A robot arm's link has a hatch, closed by a printed cover that is removed for service. The joint between them must keep out disinfectant.

- Hatch opening in the link's flat face: the outline round two circles, of 52.5 and 32 mm radius, whose centres are 66 mm apart.
- The cover stops 1 mm above this face, on three round feet of 3 mm radius. From the large circle's centre they stand at −59 mm on the centre line, and at 100 mm along and 22 mm to either side.
- The three screws are small and the cover is thin, so it can't be pressed on hard.
- It has to stay in place while the cover is off.
- 120 a year.

The cover's feet fix the gap at 1 mm, so the seal only needs to be soft and a little thicker. Closed-cell foam of 1.5 mm is squeezed by a third. It takes up the unevenness of a printed cover without bending it, and doesn't soak up liquid.

The inner edge follows the opening, so nothing hangs into the hatch. The strip is 3 mm wide all round. At the nearest foot that leaves 0.5 mm, so the foot lands on metal and not on foam.

It is one closed ring, about 157 x 111 mm, with no butt joint to leak. Cut from self-adhesive sheet by laser, it needs no die and stays on the link when the cover comes off.

The part in build123d (millimetres):

```python
"""Link gasket."""

import math
from dataclasses import dataclass
from build123d import *

def polar(r, degrees):
    return r * math.cos(math.radians(degrees)), r * math.sin(math.radians(degrees))


GASKET_T = 1.5
GASKET_W = 3


@dataclass(frozen=True)
class Hatch:
    """The face that a cover sits on: its plane, the two circles (u, radius) round its opening, its screws, and the height of their seats."""
    plane: Plane
    circles: tuple
    screws: tuple
    grip: float = 4.5


def slanted(y, slope, side):
    return Plane((0, y, 0), x_dir=(*polar(1, slope), 0), z_dir=(*polar(1, slope + 90 * side), 0))


LINK_HATCH = Hatch(slanted(54, 13, 1), ((0, 52.5), (66, 32)), ((-59, 0), (100, 22), (100, -22)))


def egg(circles, grow=0.0):
    """The outline round two circles on the u axis."""
    (u0, r0), (u1, r1) = ((u, r + grow) for u, r in circles)
    c, s = polar(1, math.degrees(math.acos((r0 - r1) / (u1 - u0))))
    a, b, e, f = (u0 + r0 * c, r0 * s), (u0 + r0 * c, -r0 * s), (u1 + r1 * c, -r1 * s), (u1 + r1 * c, r1 * s)
    return Face(Wire([Edge.make_three_point_arc(a, (u0 - r0, 0), b), Edge.make_line(b, e), Edge.make_three_point_arc(e, (u1 + r1, 0), f), Edge.make_line(f, a)]))


hatch = LINK_HATCH

with BuildPart() as gasket:
    with BuildSketch():
        add(egg(hatch.circles, GASKET_W))
        add(egg(hatch.circles), mode=Mode.SUBTRACT)
    extrude(amount=GASKET_T)

result = gasket.part
```
